Datum: the knuckle axis, along X. Z runs along the finger and Y toward the palm. Sizes in mm.

- First segment of a short robotic finger, driven at the knuckle through 70°.
- Knuckle: a drum 11 wide, radius 8.1, round a wheel that is 11.2 long over its hubs. A 5.97 hexagon shaft, 15.4 long, brings the torque; screws with 7.5 flanges clamp from both sides.
- Middle joint: a 3 pin along X at y = −5, z = 37.5. The next segment is 10.4 wide there and bends by about 90°. A spring's leg pushes on a wall at y = −8.3.
- A steel link runs lengthwise inside. It pivots on the drum's housing at y = −5, z = 8, where it is 14.8 wide; beyond, it is 8 wide and 3.2 thick.
- Neighbouring fingers are 20 away.
- Worst load: 9.2 N m at the knuckle.
- Indoors, visible. 600 a year.

The segment must straddle a drum, let a link pass through it and still carry 9.2 N m. It is a hollow box of 7075 with a fork at each end, milled from bar, broached for the hexagon, and anodised.

The width is 15.6 mm. The lower fork is open by 11.25 mm, so the two lugs fit closely on the hubs, and 0.4 mm chamfers help them on. The screws then draw the lugs tight. The fork's floor lies at z = 9, clear of the 8.1 mm drum.

The necks above the lugs are the weak place, since the back is cut away there for the link. They are 2.2 mm thick, with a 1 mm round into the fork's floor to spread the stress.

The upper fork is open by 10.6 mm, with 2.5 mm cheeks for the pin. Its hollow has its back wall at y = −8.3, where the spring's leg rests. Lower down, the back wall is 1.5 mm thick.

The model, in CadQuery:

```python
"""Short sleeve."""

import math
import cadquery as cq

HUB_L, FORK_PLAY, FORK_LEAD = 11.2, 0.05, 0.4  # the pivot screws draw the lugs onto the hubs
SLEEVE_LEAD_ARC = (170, 170)
SHAFT_FLATS = 6
LUG_R = 6.3
LUG_GAP = HUB_L + FORK_PLAY
LINK_W = 15.6
CUTTER_R, LEAD_IN = 1.6, 0.3
SHORT = 37.5
JOINT_Y = -5
SLEEVE_BACK, SLEEVE_FRONT, SLEEVE_MOUTH, SLEEVE_NECK, SLEEVE_WALL = -11, 5, 16.6, (-2.1, 12.3), 1.5
SLEEVE_BELLY, LUG_ROOT, LUG_FILLET = (7.3, 12), 9, 1  # the necks are 9 deep, and rounded into the fork's floor
FORK_R, FORK_GAP, FORK_DEPTH, SLEEVE_STEP = 4.6, 10.6, 3.5, 19
KNUCKLE_R = 4.3
BRIDGE_Y = -3.3
PIN_D = 3


def polar(r, angle):
    return r * math.cos(math.radians(angle)), r * math.sin(math.radians(angle))


def pane(plane, u0, u1, v0, v1):
    """A rectangle on the plane."""
    return plane.center((u0 + u1) / 2, (v0 + v1) / 2).rect(u1 - u0, v1 - v0)


def level(y):
    """The plane at y, with x and z as its axes."""
    return cq.Workplane("XZ", origin=(0, y, 0))


def edge_at(y, z):
    """Selects the edge along x at this place in the side view."""
    return cq.selectors.NearestToPointSelector((0, y, z))


def keyed():
    """The hexagon hole for the output shaft, with corners at the top and bottom."""
    corner_r = SHAFT_FLATS / 2 / math.cos(math.radians(30))
    return (
        cq.Workplane("YZ", origin=(-LINK_W, 0, 0))
        .polyline([polar(corner_r, 30 + 60 * i) for i in range(6)])
        .close()
        .extrude(2 * LINK_W)
    )


def lead_in(x, along, d):
    return cq.Workplane(
        obj=cq.Solid.makeCone(d / 2 + LEAD_IN, d / 2 - LEAD_IN, 2 * LEAD_IN, cq.Vector(x, 0, 0), cq.Vector(along, 0, 0))
    )


def fork_lead_in(side, start, sweep):
    """The chamfer on the inner edge of one of the fork's round lugs, over an arc about x."""
    corner = [(LUG_R - 2 * FORK_LEAD, -FORK_LEAD), (LUG_R + FORK_LEAD, -FORK_LEAD), (LUG_R + FORK_LEAD, 2 * FORK_LEAD)]
    return (
        cq.Workplane("XY")
        .polyline([(side * (LUG_GAP / 2 + z), r) for r, z in corner])
        .close()
        .revolve(sweep, (0, 0, 0), (1, 0, 0))
        .rotate((0, 0, 0), (1, 0, 0), start)
    )


def sleeve_bores():
    """Sections of the sleeve's hollow, and their corner radii: from the knuckle, and from the middle joint."""
    return (
        ((-LUG_GAP / 2, LUG_GAP / 2, SLEEVE_BACK + SLEEVE_WALL, 0), 4.1),
        ((-FORK_GAP / 2, FORK_GAP / 2, JOINT_Y + BRIDGE_Y, 3.6), 3.1),
    )


length = SHORT

half = LINK_W / 2
section = (
    cq.Workplane("XY", origin=(0, 0, -LUG_R - 1))
    .moveTo(-half, SLEEVE_BACK + 3.3)
    .threePointArc((0, SLEEVE_BACK), (half, SLEEVE_BACK + 3.3))
    .lineTo(half, LUG_R + 1)
    .lineTo(-half, LUG_R + 1)
    .close()
    .extrude(length + 15)
    .edges("|Z")
    .edges("<Y")
    .fillet(3.5)
)

# Side view: lug, slanted mouth, the flat on the back, the fork, and room for the fingertip
side_plane = cq.Workplane("YZ", origin=(-LINK_W, 0, 0))
side_view = (
    side_plane.polyline([
        (SLEEVE_BACK - 0.1, SLEEVE_MOUTH), SLEEVE_NECK, (SLEEVE_NECK[0], 1), polar(LUG_R, -4), SLEEVE_BELLY,
        (SLEEVE_FRONT, length - 13), (-2.8, length - 8.8), (-3.8, length - 2), (JOINT_Y - FORK_R, length),
        (SLEEVE_BACK - 0.1, length - 18),
    ])
    .close()
    .extrude(2 * LINK_W)
    .edges(edge_at(*SLEEVE_NECK)).fillet(CUTTER_R)
    .edges(edge_at(*SLEEVE_BELLY)).fillet(20)
    .edges(edge_at(SLEEVE_FRONT, length - 13)).fillet(3)
    .edges(edge_at(-2.8, length - 8.8)).fillet(2)
)
lug = cq.Workplane("YZ", origin=(-LINK_W, 0, 0)).circle(LUG_R).extrude(2 * LINK_W)
fork = cq.Workplane("YZ", origin=(-LINK_W, JOINT_Y, length)).circle(FORK_R).extrude(2 * LINK_W)
side_view = (
    side_view.union(lug)
    .union(fork)
    .edges(edge_at(SLEEVE_NECK[0], math.sqrt(LUG_R**2 - SLEEVE_NECK[0] ** 2)))
    .fillet(CUTTER_R)
)
part = section.intersect(side_view)

# Rounded outer corners of the fork
mid = 2 * math.sqrt(0.5)
rounding = (
    cq.Workplane("XY", origin=(0, JOINT_Y, length))
    .moveTo(half - 2, -FORK_R - 1)
    .lineTo(half + 1, -FORK_R - 1)
    .lineTo(half + 1, 2 - FORK_R)
    .lineTo(half, 2 - FORK_R)
    .threePointArc((half - 2 + mid, 2 - FORK_R - mid), (half - 2, -FORK_R))
    .close()
    .revolve(205, (0, 0, 0), (-1, 0, 0))
)
part = part.cut(rounding).cut(rounding.mirror("YZ"))

# The gap between the lugs
part = part.cut(
    pane(level(-12), -LUG_GAP / 2, LUG_GAP / 2, -2 * LUG_R, LUG_ROOT).extrude(-24).edges("|Y").fillet(LUG_FILLET)
)
for side in (-1, 1):
    part = part.cut(fork_lead_in(side, *SLEEVE_LEAD_ARC))

# The hollow
(lower, lower_r), (upper, upper_r) = sleeve_bores()
part = part.cut(pane(cq.Workplane("XY"), *lower).extrude(length - SLEEVE_STEP).edges("|Z").fillet(lower_r))
part = part.cut(
    pane(cq.Workplane("XY", origin=(0, 0, length - SLEEVE_STEP - 1)), *upper)
    .extrude(SLEEVE_STEP + 1)
    .edges("|Z")
    .fillet(upper_r)
)
for floor, depth in ((SLEEVE_BACK, FORK_DEPTH), (JOINT_Y + BRIDGE_Y, KNUCKLE_R + 1)):
    part = part.cut(
        pane(level(floor), -FORK_GAP / 2, FORK_GAP / 2, length - depth, length + 10)
        .extrude(-20)
        .edges("|Y")
        .fillet(CUTTER_R)
    )

# The shaft's hole, with lead-ins at both mouths
part = part.cut(keyed())
for side in (-1, 1):
    part = part.cut(lead_in(side * half, -side, SHAFT_FLATS))

# The pin of the middle joint
part = part.cut(cq.Workplane("YZ", origin=(-half, JOINT_Y, length)).circle(PIN_D / 2).extrude(LINK_W))

result = part
```
